Part: the liquid vessel of a laboratory bath, 1,500 a year. It holds 6 L of water, glycol or silicone oil from −20 to 200 °C and is wiped out by hand. Oil is filled cold to 5 L, which grow to 5.9 L at 200 °C.

Datum: centre of the rim's upper face; x right seen from the rear, y forward, z up, mm.
- It hangs under a deck, on a soft gasket, from M4 studs at (±87, ±45), (±87, ±135) and (0, ±164). A 10 mm cable sleeve passes the rim at (53, −164).
- A cooling coil stands inside: x ±68, y −137 to 1, outer corners 20 in radius, down to z −149. Its two 8 mm tubes leave through the rear wall at x ±16, z −11, and are welded there.
- A 100 × 100 rack stands in front of the coil, 100 immersed.
- Room: x ±97, y ±181 at the rim and ±174 below it, down to z −190, including at least 20 of insulation.

Liquid, coil and insulation weigh about 7 kg.

Hot oil and wiping both argue against seams and sharp corners, so the tank is drawn in one piece from 0.8 mm 304 and passivated. At 1,500 a year the draw tools are justified.

Inside it measures 146 × 300 × 160 mm, about 6.9 L to the brim, which leaves room for what stands in the liquid. It doesn't leave room for 6 L of cold oil: at 200 °C they would be about 7.1 L and run over, hot, so the 5 L cold fill must be kept to. The coil has 5 mm at each side. The 28 mm vertical corners help the draw and come no nearer to the coil than that. The floor meets the walls in a 15 mm radius that a cloth can follow.

The flange is 190 × 350 mm, over 20 mm wide all round, for gasket and studs. With the tank's own 1.2 kg, ten studs share 80 N, about 8 N each, so the thin sheet is enough. The wall turns into the flange through a 5 mm radius.

Stud, sleeve and tube holes are pierced after drawing, when the metal no longer moves. The tube holes are 8.2 mm, a close fit for welding.

The part in OpenSCAD (millimetres):

```openscad
// Tank.

$fn = 96;

CLEAR_M4 = 4.5;
DECK_Z = 418;
DECK_T = 1.5;
TANK_W = 146;
TANK_L = 300;
TANK_Y = 15;
TANK_CORNER = 28;
TANK_RIM = 5;
TANK_H = 160;
TANK_T = 0.8;
TANK_HEEL = 15;
FLANGE_W = 190;
FLANGE_L = 350;
FLANGE_R = 30;
TANK_STUDS = [for (x = [-87, 87], y = [-120, -30, 60, 150]) [x, y], [0, -149], [0, 179]];
TANK_GASKET_SET = 3.5;
TANK_Z = DECK_Z - DECK_T - TANK_GASKET_SET;
HARNESS = [53, -149];
SLEEVE_HOLE = 10.3;
COIL_D = 8;
STUB_X = 16;
STUB_Z = 402;
SIDES = [-1, 1];
eps = 0.1;

// Facets in a quarter turn
CORNER_STEPS = 16;
HEEL_STEPS = 12;
RIM_STEPS = 8;

// Points of a rounded rectangle at height z, counterclockwise from above.
function ring(w, l, r, z) = [
    for (q = [0 : 3], i = [0 : CORNER_STEPS])
        let (
            a = 90 * (q + i / CORNER_STEPS),
            sx = (q == 0 || q == 3) ? 1 : -1,
            sy = q < 2 ? 1 : -1
        )
        [sx * (w / 2 - r) + r * cos(a), sy * (l / 2 - r) + r * sin(a), z]
];

// The tank's inside, grown by a wall: rings from the floor up to the flange.
function tank_form(grow, rim) = [
    for (i = [0 : HEEL_STEPS])
        let (
            a = -90 + 90 * i / HEEL_STEPS,
            heel = TANK_HEEL + grow,
            d = grow - heel * (1 - cos(a))
        )
        ring(TANK_W + 2 * d, TANK_L + 2 * d, TANK_CORNER + d,
             -grow - TANK_H + heel * (1 + sin(a))),
    for (i = [0 : RIM_STEPS])
        let (
            a = 90 * i / RIM_STEPS,
            d = grow + rim * (1 - cos(a))
        )
        ring(TANK_W + 2 * d, TANK_L + 2 * d, TANK_CORNER + d,
             -grow - rim * (1 - sin(a)))
];

function reversed(list) = [for (i = [len(list) - 1 : -1 : 0]) list[i]];

// Closed skin through a list of rings, capped at the first and the last.
module skin(rings) {
    n = len(rings[0]);
    last = len(rings) - 1;
    polyhedron(
        points = [for (r = rings, p = r) p],
        faces = [
            [for (i = [n - 1 : -1 : 0]) i],
            for (k = [0 : last - 1], i = [0 : n - 1])
                let (j = (i + 1) % n)
                    each [
                        [k * n + i, k * n + j, (k + 1) * n + j],
                        [k * n + i, (k + 1) * n + j, (k + 1) * n + i]
                    ],
            [for (i = [0 : n - 1]) last * n + i]
        ],
        convexity = 6
    );
}

// Holes through the flange.
module holes(spots, d) {
    for (p = spots)
        translate([p[0], p[1] - TANK_Y, -TANK_T - eps])
            cylinder(h = TANK_T + 2 * eps, d = d);
}

module tank() {
    difference() {
        // inside, flange, outside
        skin(concat(
            tank_form(0, TANK_RIM),
            [
                ring(FLANGE_W, FLANGE_L, FLANGE_R, 0),
                ring(FLANGE_W, FLANGE_L, FLANGE_R, -TANK_T)
            ],
            reversed(tank_form(TANK_T, TANK_RIM - TANK_T))
        ));

        holes(TANK_STUDS, CLEAR_M4);
        holes([HARNESS], SLEEVE_HOLE);

        // coil stubs through the end wall
        for (s = SIDES)
            translate([s * STUB_X, -TANK_L / 2 + eps, STUB_Z - TANK_Z])
                rotate([90, 0, 0])
                    cylinder(h = TANK_T + 2 * eps, d = COIL_D + 0.2);
    }
}

tank();
```
